- One of two identical fingers of a robot's gripper; the second is turned half round the hand's axis.
- Datum: pivot axis and mid-thickness. X points away from the hand's axis, which is at X = -20; Y points to the tips.
- Pivot: 6 mm pin in a slot 15.2 mm wide, whose floor is at Y = -15.5.
- Drive: a 4 mm cross pin on the hand's axis moves from Y = -7.5 (closed) to 5.8 (open). A 4.8 mm tongue holds it in the middle; each finger has one side.
- Jaw: bolted on with M4 at (20.7, 125.6) and (24.4, 113.6). It needs the upper half of the thickness there.
- With the tips 20 mm apart, objects 100 mm wide must fit between the fingers at Y = 40.
- Drive force up to 1,150 N, tip force up to 145 N at Y = 169.
- 120 yearly.

The finger leaves its pivot sideways to a knuckle at (57, 8), then runs back in to the jaw. That keeps 116 mm clear between the fingers at Y = 40. A straight finger would fill this space.

I mill it from 15 mm thick 7075. At the knuckle the tip force bends it with 145 × 0.161 = 23 N m, about 29 MPa in a section 18 mm deep. A 5.5 mm fillet eases the inner corner.

The lever is 5 mm thick and lies against one face only. When the second finger is turned round, its lever comes out on the other side of the tongue, so one part serves both. The cross pin moves straight while the lever swings, so it runs in a short slot, 4.1 mm wide. It touches the slot's flat side only along a line. The pin is 14 mm long and ends 0.5 mm short of the lever's outer face, so with its chamfer it bears on 4.2 mm: 1,150 N there gives a peak of about 1,600 MPa by Hertz, and 7075 starts to yield there near 900. So the pin beds itself in. A groove 0.6 mm wide and 0.023 mm deep spreads the force to 460 MPa, below the yield strength of about 500, and gives the tip about 0.2 mm of play.

The last 23.5 mm before the finger's end point are milled to half thickness, with two M4 threads, for the jaw to lap on.

The part in CadQuery (millimetres):

```python
"""Finger."""

from math import acos, atan2, cos, degrees, hypot, radians, sin
import cadquery as cq

PIVOT_X = 20
FINGER_T = 15
LEVER_T = 5
PIN_UP = 6.2
KNUCKLE = (57, 8)
FINGER_END = (20, 128)
JAW_SCREWS = [tuple(e + (k - e) * f for k, e in zip(KNUCKLE, FINGER_END)) for f in (0.02, 0.12)]


def polar(r, angle, about=(0, 0)):
    return about[0] + r * cos(radians(angle)), about[1] + r * sin(radians(angle))


def band(a, b, z0, z1):
    """The prism that a taut band around two circles (x, y, r) encloses, between two heights."""
    along = degrees(atan2(b[1] - a[1], b[0] - a[0]))
    spread = degrees(acos((a[2] - b[2]) / hypot(b[0] - a[0], b[1] - a[1])))
    return (
        cq.Workplane("XY", origin=(0, 0, z0))
        .moveTo(*polar(a[2], along + spread, a))
        .threePointArc(polar(a[2], along + 180, a), polar(a[2], along - spread, a))
        .lineTo(*polar(b[2], along - spread, b))
        .threePointArc(polar(b[2], along, b), polar(b[2], along + spread, b))
        .close()
        .extrude(z1 - z0)
    )


def slot(a, b, width, z0, z1):
    return band((*a, width / 2), (*b, width / 2), z0, z1)


def along_lever(r):
    return polar(r, degrees(atan2(-PIN_UP, -PIVOT_X)))


def across_finger(start, end, height):
    """A strip across the finger, between two distances from its end."""
    plane = cq.Plane(
        origin=(*FINGER_END, 0),
        xDir=(FINGER_END[0] - KNUCKLE[0], FINGER_END[1] - KNUCKLE[1], 0),
        normal=(0, 0, 1),
    )
    return cq.Workplane(plane).center((start + end) / 2, 0).rect(end - start, 80).extrude(height)


half = FINGER_T / 2
finger = (
    band((0, 0, 10), (*KNUCKLE, 8.5), -half, half)
    .union(band((*KNUCKLE, 9), (*FINGER_END, 8), -half, half))
    .edges(cq.selectors.NearestToPointSelector((KNUCKLE[0] - 12, KNUCKLE[1] + 7, 0)))
    .fillet(5.5)
    .union(band((0, 0, 10), (*along_lever(21.8), 6.2), half - LEVER_T, half))
    .cut(slot(along_lever(19.6), along_lever(21.8), 4.1, -half, half))
    .cut(across_finger(-23.5, 10, half))
    .cut(cq.Workplane("XY").circle(6.1 / 2).extrude(half, both=True))
    .cut(cq.Workplane("XY").pushPoints(JAW_SCREWS).circle(4 / 2).extrude(-half))
)

result = finger
```
